- Insulates and holds the six terminals of a 400 V, 75 kW motor in an earthed iron box.
- Datum: the board's centre, on its underside. Two posts, 20 mm across and 148 mm apart, carry it 20 mm above the box's floor, with M6 screws.
- Terminals: M10 brass cup-square bolts, put in from below. Heads 24 mm across and 5 mm high; necks 10.5 mm square and 4 mm long.
- Links 22 mm wide join the terminals in pairs, 40 mm between centres.
- 74 A in each lead. Nuts are tightened from above, with no access to the heads.
- Room: 200 × 140 mm.
- 1,500 a year.

The board must insulate and stay stiff under tightened nuts while the terminals run warm. A thermoplastic would creep under them, so I choose BMC, a glass-filled thermoset, pressed in a heated tool from a weighed charge.

Six terminals stand in two rows of three, 40 mm apart both ways, as the links need. Neighbouring links then have 18 mm of air between them.

The board is 168 × 80 mm and 14 mm thick. Each bolt head lies in a pocket 26 mm across and 6 mm deep, so it stays 1 mm inside the underside and 21 mm from the earthed floor. Above the pocket, 8 mm of board carries the clamping force. The hole there is square, 11.1 mm at the pocket, and holds the neck when the nut is tightened from above.

Two 7.1 mm holes take the M6 screws. Sides, pockets and holes have draft, so the board leaves the tool.

The part in FreeCAD (millimetres):

```python
"""Terminal board. The studs' heads lie in pockets, their square necks in square holes."""

import math
import FreeCAD as App
import Part
from FreeCAD import Vector

CLEARANCE = {4: 4.5, 5: 5.5, 6: 6.6, 8: 9, 10: 11, 12: 13.5, 20: 22}
DRAFT = 2
BOARD = (168, 80, 14)
BOARD_SCREWS = 148
STUD_PITCH = 40
STUD_ROW = 40
STUD_HEAD = (24, 5)
STUD_NECK = (10.5, 4)
STUD_POCKET = 6


def outline(length, width, radius, z):
    """A closed rectangle around the z axis, with rounded corners if it has a radius."""
    x, y = length / 2 - radius, width / 2 - radius
    corners = [Vector(x, y, z), Vector(-x, y, z), Vector(-x, -y, z), Vector(x, -y, z)]
    if not radius:
        return Part.makePolygon(corners + corners[:1])
    edges = []
    for k, corner in enumerate(corners):
        ahead = corners[(k + 1) % 4]
        out = [Vector(0, radius, 0), Vector(-radius, 0, 0), Vector(0, -radius, 0), Vector(radius, 0, 0)][k]
        edges.append(Part.makeCircle(radius, corner, Vector(0, 0, 1), 90 * k, 90 * (k + 1)))
        edges.append(Part.makeLine(corner + out, ahead + out))
    return Part.Wire(edges)


def boss(size, height, taper=DRAFT):
    """A round of this diameter or a rectangle (length, width, radius)."""
    inset = height * math.tan(math.radians(taper))
    if isinstance(size, (int, float)):
        return Part.makeCone(size / 2, size / 2 - inset, height)
    length, width, radius = size
    top = outline(length - 2 * inset, width - 2 * inset, max(radius - inset, 0), height)
    return Part.makeLoft([outline(length, width, radius, 0), top], True, True)


def copies(shape, places):
    return [shape.translated(place) for place in places]


def stud_places(z):
    """U1, V1, W1 in the lower row; W2, U2, V2 over them."""
    return [Vector(k * STUD_PITCH, side * STUD_ROW / 2, z) for side in (-1, 1) for k in (-1, 0, 1)]


board = boss((*BOARD[:2], 8), BOARD[2])
pocket = boss(STUD_HEAD[0] + 2, STUD_POCKET)
neck = boss((STUD_NECK[0] + 0.6, STUD_NECK[0] + 0.6, 0), BOARD[2] - STUD_POCKET, taper=1)
screw = boss(CLEARANCE[6] + 0.5, BOARD[2], taper=1)

board = board.cut(copies(pocket, stud_places(0)))
board = board.cut(copies(neck, stud_places(STUD_POCKET)))
board = board.cut(copies(screw, [Vector(side * BOARD_SCREWS / 2, 0, 0) for side in (-1, 1)]))

result = board
Part.show(result)
```
